Inside a mixer drum, two of these lift the concrete and let it fall. Datum: the drum's axis, and the height of its tilt axis.

1. The drum's inside wall has a 261 mm radius. It has a 9 mm hole 120 mm below the datum. From 158 mm below the datum the wall turns in to the floor on a 93 mm radius.
2. In the cone above, straight over the first, is another 9 mm hole, at 231 mm radius and 287 mm up. The wall there leans inward by 40 degrees.
3. The drum turns at about 31 rpm, anticlockwise seen from its mouth. One blade may take 850 N from the mix.
4. It should also move the mix along the drum, toward floor and mouth, and let part of it fall through.
5. Gravel, wet cement and hosing. It must be replaceable with hand tools.
6. 40,000 a year.

Gravel wears this part and knocks it, so it is 3 mm S235 sheet, stamped, folded and powder coated. It spans both holes and is held by one M8 screw at each end.

A straight bar would only lift. The blade is folded to a V whose legs are pitched by 20 degrees in opposite directions, so that one pushes the mix toward the floor and the other toward the mouth. Each leg has a window of 100 × 26 mm through which part of the mix falls.

At each hole a tab 60 mm wide is bent up against the wall. A flat tab would touch the curved wall only at its outer corners, and the screw would bend it. So a pad, 20 mm across and 2.5 mm high, is embossed round each screw hole and bears on the wall there.

The model, in OpenSCAD:

```openscad
// Blade. A V that drives the mix toward floor and mouth as it lifts it, with a window in each leg and a tab at each bolt.

$fn = 96;

M8_CLEAR = 9;
DRUM_R = 263;
BOWL_T = 2;
SHELL_T = 1.5;
KNEE_Z = 250;
CONE_ANGLE = 40;
BLADE_LOW_Z = -120;
BLADE_UP_CONE = 48;
BLADE_T = 3;
BLADE_Y = 28;
BLADE_PITCH = 20;
TAB_W = 60;
TAB_L = 42;
FOLD_IN = 160;
FOLD_OUT = 228;
BLADE_TIPS = [[[-46, -100], [-96, -100]], [[-56, 30]]];  // the tips' corners from their bolts
PAD_D = 20;
PAD_H = 2.5;
PAD_SAG = pow(PAD_D, 2) / 8 / (DRUM_R - BOWL_T);
WINDOW_IN = 50;
WINDOW_L = 100;
WINDOW_W = 26;
X = [1, 0, 0];
eps = 0.01;

// Each leg's bolt on the wall (r, z), its lean and its pitch
BLADE_LEGS = [
    [DRUM_R - BOWL_T, BLADE_LOW_Z, 0, -BLADE_PITCH],
    [
        DRUM_R - SHELL_T - BLADE_UP_CONE * sin(CONE_ANGLE),
        KNEE_Z + BLADE_UP_CONE * cos(CONE_ANGLE),
        CONE_ANGLE,
        BLADE_PITCH
    ]
];

// The x, y and z directions of a leg's plane.
function leg_axes(leg) =
    let (lean = leg[2], pitch = leg[3])
    [
        [cos(lean), 0, sin(lean)],
        [-cos(pitch) * sin(lean), -sin(pitch), cos(pitch) * cos(lean)],
        [sin(pitch) * sin(lean), -cos(pitch), -sin(pitch) * cos(lean)]
    ];

function leg_origin(leg) = [leg[0], 0, leg[1]] - BLADE_Y * leg_axes(leg)[2];

// A point's x and y in a leg's plane.
function leg_coords(leg, point) =
    let (p = leg_axes(leg) * (point - leg_origin(leg)))
    [p[0], p[1]];

// The plane of a leg's outer face, with its origin BLADE_Y from the bolt's point on the wall, square to the plane.
module leg_plane(leg) {
    translate([leg[0], 0, leg[1]])
        rotate([90, 0, 0])
            rotate([leg[3], 0, leg[2]])
                translate([0, 0, -BLADE_Y])
                    children();
}

// A sheet (z = 0 to t) with the outline of its children, all within reach, and a tab that leaves it toward +x at x = 0 and is bent up.
module tabbed_sheet(t, width, length, reach) {
    step = 360 / $fn;
    top = 2 * t + length;
    intersection() {
        // The bent section, wider than the sheet
        rotate([90, 0, 0])
            linear_extrude(2 * reach, center = true)
                polygon(concat(
                    [[-reach, 0]],
                    [for (a = [-90:step:0]) [2 * t * cos(a), 2 * t + 2 * t * sin(a)]],
                    [[2 * t, top + eps], [t, top + eps]],
                    [for (a = [0:-step:-90]) [t * cos(a), 2 * t + t * sin(a)]],
                    [[-reach, t]]
                ));
        union() {
            translate([0, 0, -eps])
                linear_extrude(t + 2 * eps)
                    children();
            // The tab's outline, with its upper corners rounded
            translate([-t, 0, 0])
                rotate([90, 0, 90])
                    linear_extrude(4 * t)
                        hull() {
                            translate([-width / 2, -2 * eps])
                                square([width, t]);
                            for (y = [-1, 1])
                                translate([y * (width / 2 - 2 * t), top - 2 * t])
                                    circle(2 * t);
                        }
        }
    }
}

// The cone of a pad, on x = 0 toward +x.
module pad() {
    rotate([0, 90, 0])
        translate([0, 0, -eps])
            cylinder(h = PAD_H + eps, r1 = PAD_D / 2 + PAD_H + eps, r2 = PAD_D / 2);
}

root = -PAD_SAG - PAD_H - 2 * BLADE_T;

// The fold's axis lies 2 * BLADE_T above both legs
lower = leg_axes(BLADE_LEGS[0])[2];
upper = leg_axes(BLADE_LEGS[1])[2];
d_lower = lower * leg_origin(BLADE_LEGS[0]) + 2 * BLADE_T;
d_upper = upper * leg_origin(BLADE_LEGS[1]) + 2 * BLADE_T;
fold = cross(lower, upper);
ends = [
    for (x = [FOLD_IN, FOLD_OUT])
        (cross(upper, X) * d_lower + cross(X, lower) * d_upper + fold * x) / fold[0]
];

// The bend between the legs
module bend() {
    axis = fold / norm(fold);
    side = cross(lower, axis);
    multmatrix([for (i = [0:2]) [-lower[i], side[i], axis[i], ends[0][i]]])
        rotate_extrude(angle = acos(lower * upper))
            translate([BLADE_T, 0])
                square([BLADE_T, norm(ends[1] - ends[0])]);
}

module half(leg, tips, s) {
    inner = leg_coords(leg, ends[0]);
    outer = leg_coords(leg, ends[1]);
    along = (inner + outer) / 2 + [WINDOW_IN, 0];
    window = along / 2 - [WINDOW_IN, 0];
    corners = concat(
        [inner, outer, [root, s * (TAB_W / 2 + 6)], [root, -s * (TAB_W / 2 + 6)]],
        tips
    );
    reach = max([for (corner = corners) norm(corner)]) + 1;

    difference() {
        union() {
            translate([root, 0, 0])
                tabbed_sheet(BLADE_T, TAB_W, TAB_L, reach)
                    translate([-root, 0])
                        difference() {
                            hull() {
                                offset(r = 5)
                                    offset(delta = -5)
                                        polygon(corners);
                                // The fold's corners stay sharp and reach into the bend
                                polygon([inner + [0, s * eps], outer + [0, s * eps], window]);
                            }
                            translate(window)
                                rotate(atan2(along[1], along[0]))
                                    hull()
                                        for (x = [-1, 1])
                                            translate([x * (WINDOW_L - WINDOW_W) / 2, 0])
                                                circle(d = WINDOW_W);
                        }
            // A pad pressed out of the tab, and its bolt hole
            translate([root + 2 * BLADE_T, 0, BLADE_Y])
                pad();
        }
        translate([root + BLADE_T, 0, BLADE_Y])
            pad();
        translate([root, 0, BLADE_Y])
            rotate([0, 90, 0])
                cylinder(h = 4 * BLADE_T, d = M8_CLEAR);
    }
}

module blade() {
    bend();
    for (i = [0, 1])
        leg_plane(BLADE_LEGS[i])
            half(BLADE_LEGS[i], BLADE_TIPS[i], 1 - 2 * i);
}

blade();
```
